A fan in the wall of a steel hood cools the robot controller behind it. The air has to go into the controller, not round it. This part closes the gap between the two.

- The fan's square outlet is 123 mm outside and 109 mm inside, and ends 4 mm from the controller's flat back. Sheet metal tolerances can move that by about a millimetre.
- The controller's air slots span 100 mm across, and from 33.5 mm below to 53.5 mm above the outlet's centre. None may be covered.
- The fan is pushed in from outside through a 124 mm square hole, and the seal comes and goes with it.
- Flow 60 m³/h; air up to 45 °C; constant slight vibration, which should not reach the controller.
- 40 a year.

The gap is 4 mm, give or take one, so the seal has to be soft and thicker than the gap. I take 6 mm foam. At the nominal gap it is squeezed by a third, and with the gap at 5 mm it still touches. Foam also keeps the fan's hum out of the controller, which a rigid duct would pass on.

The shape is a square frame that repeats the outlet: 123 mm outside and 109 mm inside, so 7 mm wide all round. That is enough face for glue on the fan's side. It leaves the air slots free, with a millimetre at the upper edge. Being no larger than the outlet, it passes through the 124 mm hole with the fan.

It is cut by laser from sheet. A moulded seal would need a tool for 40 pieces a year and do the job no better.

The part in build123d (millimetres):

```python
"""Fan seal."""

from build123d import *

FAN_HOLE = 124
FAN_SEAL_T = 6


def level(z, plane=Plane.XY):
    return plane.offset(z)


def pad(plane, points, w, h, amount, r=0, mode=Mode.ADD):
    with BuildSketch(plane) as sketch:
        with Locations(*points):
            RectangleRounded(w, h, r) if r else Rectangle(w, h)
    extrude(sketch.sketch, amount, mode=mode)


def pocket(face, points, w, h, depth, r=0):
    pad(face, points, w, h, -depth, r, Mode.SUBTRACT)


MIDDLE = [(0, 0)]

with BuildPart() as seal:
    pad(Plane.XY, MIDDLE, FAN_HOLE - 1, FAN_HOLE - 1, FAN_SEAL_T, 4)
    pocket(level(FAN_SEAL_T), MIDDLE, FAN_HOLE - 15, FAN_HOLE - 15, FAN_SEAL_T, 4)

result = seal.part
```
